All of the fire's air passes through this duct, which hangs under the firebox floor. Depths are from the cabinet's front face, widths from its centreline.

- The floor plate is steel, 372 mm either side, from 10 to 298 deep. Two M6 thread pads, 18 mm across and 6 mm thick, hang from it at 28 either side, 139 deep.
- Two floor ports, 140 x 25 mm, lie between 307 and 349 either side and from 69 to 211 deep. A 10 mm pilot hole is on the centreline at 36. The duct feeds all three.
- Outside air waits below, between depths of 101 and 289.
- A damper slides against the duct's underside, 16 mm below the floor. It pivots on an M6 screw at 180 right, 40 deep, held by a third such pad, welded to the duct's inside. Its blade spans radii of 68 to 165 and 30 degrees, and swings 14 degrees either way from straight back.

Lever open: at least 4,000 mm2 of inlet. Lever shut: at least 600 mm2, so the fire is never starved. The seams must be airtight beside a hot floor. 1,000 a year.

The floor can serve as the duct's lid, so the duct is a shallow tray, 720 x 193 x 16 mm. It is folded from 3 mm S235, with its corners closed for welding. The floor reaches 12 mm past each end, a land for the airtight seam. Inside it is 13 mm high and 187 mm deep, about 2,400 mm2 towards the right port. On the way to the left one each pad in turn takes 18 x 6 mm, which leaves about 2,300 mm2.

The damper's port is a sector between radii of 73 and 160 mm, 26 degrees wide: 26/360 x π x (160² - 73²) = 4,600 mm2. At one end of the swing the blade covers it with 5 mm of lap in radius and 2 degrees at each side. At the other end it is fully clear.

A 30 mm hole on the centreline, out of the blade's reach, gives 707 mm2 that no one can shut. A 6.6 mm hole passes the pivot screw to its pad, which is welded in before the floor closes the duct.

The model, in FreeCAD:

```python
"""Primary duct."""

import math

import FreeCAD as App
import Part
from FreeCAD import Vector


def sin(degrees):
    return math.sin(math.radians(degrees))


def cos(degrees):
    return math.cos(math.radians(degrees))


def polar(r, degrees):
    return Vector(r * cos(degrees), r * sin(degrees), 0)


FLOOR_Z = 207
PLATE = 3
UNDER_Z = FLOOR_Z - PLATE
DUCT_W, DUCT_Y, DUCT_Z = 720, (22, 215), 188
PIVOT_X = 180
PIVOT_Y = 40
THROW = 14
PORT_R = (73, 160)
PORT_LAP = 2
BLEED_D = 30
Z = Vector(0, 0, 1)


def flange(a, b, height, t, ears):
    """Edge flange with its outer corner from a to b and the plate to the left, seen from above; ears close a tray's corners."""
    along = b - a
    unit = (b - a).normalize()
    inward = Z.cross(unit)

    def at(x, z):
        return a + inward * x + Z * z

    outer = 2 * t * (1 - cos(45))
    inner = 2 * t - t * cos(45)
    profile = Part.Wire(
        [
            Part.LineSegment(at(0, height), at(0, 2 * t)).toShape(),
            Part.Arc(at(0, 2 * t), at(outer, outer), at(2 * t, 0)).toShape(),
            Part.LineSegment(at(2 * t, 0), at(4 * t, 0)).toShape(),
            Part.LineSegment(at(4 * t, 0), at(4 * t, t)).toShape(),
            Part.LineSegment(at(4 * t, t), at(2 * t, t)).toShape(),
            Part.Arc(at(2 * t, t), at(inner, inner), at(t, 2 * t)).toShape(),
            Part.LineSegment(at(t, 2 * t), at(t, height)).toShape(),
            Part.LineSegment(at(t, height), at(0, height)).toShape(),
        ]
    )
    bent = Part.Face(profile).extrude(along)
    section = Part.makePolygon(
        [at(0, 2 * t), at(t, 2 * t), at(t, height), at(0, height), at(0, 2 * t)]
    )
    section.translate(unit * -ears)
    ear = Part.Face(section).extrude(along + unit * (2 * ears))
    return bent.fuse(ear)


def tray(corners, height, t):
    """A plate with a flange on each edge; its outer corners run anticlockwise, seen from above."""
    corners = [Vector(*c) for c in corners]
    low, high = corners[0], corners[2]
    body = Part.makeBox(
        high.x - low.x - 4 * t,
        high.y - low.y - 4 * t,
        t,
        Vector(low.x + 2 * t, low.y + 2 * t, low.z),
    )
    for a, b in zip(corners, corners[1:] + corners[:1]):
        inset = (b - a).normalize() * (2 * t)
        body = body.fuse(flange(a + inset, b - inset, height, t, ears=t - 0.2))
    return body.removeSplitter()


def sector(r0, r1, start, end):
    middle = (start + end) / 2
    pivot = Vector(PIVOT_X, PIVOT_Y, DUCT_Z)
    a, b = pivot + polar(r0, start), pivot + polar(r1, start)
    c, d = pivot + polar(r1, end), pivot + polar(r0, end)
    return Part.Face(
        Part.Wire(
            [
                Part.LineSegment(a, b).toShape(),
                Part.Arc(b, pivot + polar(r1, middle), c).toShape(),
                Part.LineSegment(c, d).toShape(),
                Part.Arc(d, pivot + polar(r0, middle), a).toShape(),
            ]
        )
    )


x, (front, rear) = DUCT_W / 2, DUCT_Y
duct = tray(
    [(-x, front, DUCT_Z), (x, front, DUCT_Z), (x, rear, DUCT_Z), (-x, rear, DUCT_Z)],
    UNDER_Z - DUCT_Z,
    PLATE,
)
port = sector(*PORT_R, 90 - 2 * THROW + PORT_LAP / 2, 90 - PORT_LAP / 2).extrude(Z * PLATE)
pivot = Part.makeCylinder(6.6 / 2, PLATE, Vector(PIVOT_X, PIVOT_Y, DUCT_Z))
# the least air, for a clean low fire
bleed = Part.makeCylinder(
    BLEED_D / 2, PLATE, Vector(0, PIVOT_Y + sum(PORT_R) / 2, DUCT_Z)
)

result = duct.cut(port).cut(pivot).cut(bleed)
Part.show(result)
```
